The radio aerial of a small drone is a thin wire stretched across the tail. Each end needs a holder on a rear motor's arm, fixed by a motor screw that is there anyway.

Origin: that M2 screw's axis, on the arm's top face; y points away from the motor, mm. The screw's button head is 3.5 across. The motor hangs under the arm on four such screws, normally M2x6 with a nylon patch, in threads 3 deep. The arm is 3.5 thick, has a 0.4 chamfer round its top edge and ends round the screw in a lobe of 3.2 radius, whose flanks spread toward the motor at about 27° to the y axis. The motor's centre is at y = -6.

The wire, 1.2 thick, runs along x at y = 12, level with the arm's top. It ends in a cap 3 across, which has to go through the holder and then not slip back by itself. The holder must not swing round its single screw.

The wire weighs 2.5 g, so forces are small, but it shakes with the motors. 4,000 a year.

The cap must pass through and then be held, which asks for something that stretches. I mould the clip in TPU, with an eye of 2.4 mm bore. It opens by a quarter to let the 3 mm cap through and closes again behind it.

One screw can't stop a part from turning, so the arm's lobe does. A skirt reaches 1.5 mm down round the lobe with 0.15 mm of clearance and bears on both flanks, over the 1.1 mm below the arm's chamfer.

Above the arm the clip is 1.5 mm thick under the screw head, with a 2.2 mm hole. That would leave an M2x6 only 1 mm of thread in the motor, so this screw must be an M2x8, which has 3 mm. A rim 0.8 mm high surrounds the head. The body narrows toward the eye, which is 4.4 mm across and 3.6 mm wide. The mould parts through the eye's axis, and a side pin forms the bore.

The weak point is that the screw clamps through soft plastic and loses most of its preload. The ring under its head is 5.8 mm², and at some 10 MPa the TPU holds about 60 N, where an M2 screw on metal holds 500 N or more. So it is tightened only lightly, its nylon patch keeps it from working loose, and the other three screws carry the motor.

CAD program (build123d, mm):

```python
"""Dipole clip. Sits under a motor screw, and its skirt reaches down both flanks of the pad's lobe to keep it from turning."""

import math
from build123d import *

CLEAR = {2: 2.2, 2.5: 2.7, 3: 3.2}
MOTOR_CIRCLE = 12
PAD_LOBE = 3.2
CLIP_T, CLIP_REACH, CLIP_EYE, EYE_BORE = 1.5, 12, (4.4, 3.6), 2.4  # the eye stretches over the dipole's 3 mm end cap
CLIP_RIM, CLIP_SKIRT_END = (4, 6.2, 0.8), -1.9


def rounded(corners):
    """A face from corners (x, y, radius)."""
    points = [Vector(c[0], c[1]) for c in corners]
    runs = []
    for k, (here, corner) in enumerate(zip(points, corners)):
        back, on = (points[k - 1] - here).normalized(), (points[(k + 1) % len(points)] - here).normalized()
        radius, half = corner[2] if len(corner) > 2 else 0, math.radians(back.get_angle(on)) / 2
        reach = radius / math.tan(half)
        runs.append((here + back * reach, here + (back + on).normalized() * (radius / math.sin(half) - radius), here + on * reach) if radius else (here,))
    edges = []
    for run, following in zip(runs, runs[1:] + runs[:1]):
        if len(run) == 3:
            edges.append(Edge.make_three_point_arc(*run))
        edges.append(Edge.make_line(run[-1], following[0]))
    face = Face(Wire(edges))
    return face if face.normal_at().Z > 0 else -face


def inset(corners, by):
    """The same corners, moved inward."""
    points = [Vector(c[0], c[1]) for c in corners]
    way = math.copysign(1, sum(a.cross(b).Z for a, b in zip(points, points[1:] + points[:1])))
    moved = []
    for k, (here, corner) in enumerate(zip(points, corners)):
        a, b = (here - points[k - 1]).normalized(), (points[(k + 1) % len(points)] - here).normalized()
        spot = here + Vector(-a.Y - b.Y, a.X + b.X) * (way * by / (1 + a.dot(b)))
        radius = corner[2] if len(corner) > 2 else 0
        moved.append((spot.X, spot.Y, radius and radius - by * way * math.copysign(1, a.cross(b).Z)))
    return moved


def both(half):
    """Corners of the +x half, and their mirror images."""
    return [*half, *((-c[0], *c[1:]) for c in reversed(half) if c[0])]


def polar(radius, angle, about=(0, 0)):
    return about[0] + radius * math.cos(math.radians(angle)), about[1] + radius * math.sin(math.radians(angle))


def oblong(x0, x1, y0, y1, radius=0):
    return [(x0, y0, radius), (x1, y0, radius), (x1, y1, radius), (x0, y1, radius)]


def turned(profile):
    """A solid of revolution about z from corners (r, z, radius)."""
    with BuildPart() as body:
        revolve(Plane.XZ * rounded(profile), Axis.Z)
    return body.part


PAD = [corner for k in range(4) for corner in ((*polar(12.8, 90 * k), PAD_LOBE), (*polar(6.2, 90 * k + 45), 5))]


def sleeve(bore, outside, z0, z1):
    return turned([(bore / 2, z0), (outside / 2, z0), (outside / 2, z1), (bore / 2, z1)])


with BuildPart() as clip:
    extrude(rounded(both([(6.1, -3.6, 2), (4.8, 4, 6), (CLIP_EYE[1] / 2, CLIP_REACH - 1.5, 0), (CLIP_EYE[1] / 2, CLIP_REACH, 0)])), CLIP_T, both=True)
    with Locations((0, CLIP_REACH)):
        Cylinder(CLIP_EYE[0] / 2, CLIP_EYE[1], rotation=(0, 90, 0))
        Cylinder(EYE_BORE / 2, CLIP_EYE[1], rotation=(0, 90, 0), mode=Mode.SUBTRACT)
    extrude(Pos(0, -MOTOR_CIRCLE / 2) * rounded(inset(PAD, -0.15)), -CLIP_T, mode=Mode.SUBTRACT)
    extrude(rounded(oblong(-8, 8, -8, CLIP_SKIRT_END)), -CLIP_T, mode=Mode.SUBTRACT)
    add(sleeve(*CLIP_RIM[:2], CLIP_T, CLIP_T + CLIP_RIM[2]))
    Hole(CLEAR[2] / 2)

result = clip.part
```
